A two-legged robot walks on metal feet over smooth, dry laboratory floors. Each foot needs a layer underneath that grips, quiets the step and spares the floor.

- Foot: flat underside, 180 × 80 mm, corners rounded to 5 mm. Two pockets of 95 × 22.5 mm, three holes of 10.5 mm and seven of 3.4 mm open downward in it.
- Load: up to 1,200 N upward on one foot, again and again, sometimes on an edge.
- The layer may add at most 6 mm under the foot, and must be even, because the robot balances on it.
- Nothing may stand out below that could catch on a floor joint.
- It wears, so a new one must be cheap and quick to make.
- 40 a year, plus spares.

Grip and quiet steps call for rubber, and an even thickness comes free with bought sheet. I cut the sole flat from 4 mm sheet by laser. No mould is needed, and spares cost little more than the material.

The outline repeats the foot's, 180 × 80 mm with 5 mm corners. Every part of the foot's edge is then covered, and nothing projects to catch or peel.

Only the metal round the foot's pockets and holes, about 9,900 mm², presses on the rubber. With the foot flat on the floor, 1,200 N is only 0.12 MPa there, so the rubber hardly compresses and the robot stands firmly. A thicker layer would be softer to balance on.

It is glued on, which keeps screw heads away from the floor. About 9,900 mm² of metal remain round the pockets and holes as a bonding face. Even 600 N of sideways push puts just 0.06 MPa on the glue. The sole has no holes, so it also closes the pockets against dirt.

The part in CadQuery (millimetres):

```python
"""Sole, drawn from the ankle's pitch axis: x forward, z up, the floor at z = -87."""

import cadquery as cq

ANKLE_HEIGHT = 87
SOLE_T = 4
HEEL = -70
TOE = 110
FOOT_HALF = 40


def make_sole():
    return (
        cq.Workplane("XY", origin=((HEEL + TOE) / 2, 0, -ANKLE_HEIGHT))
        .rect(TOE - HEEL, 2 * FOOT_HALF)
        .extrude(SOLE_T)
        .edges("|Z")
        .fillet(5)
    )


result = make_sole()
```
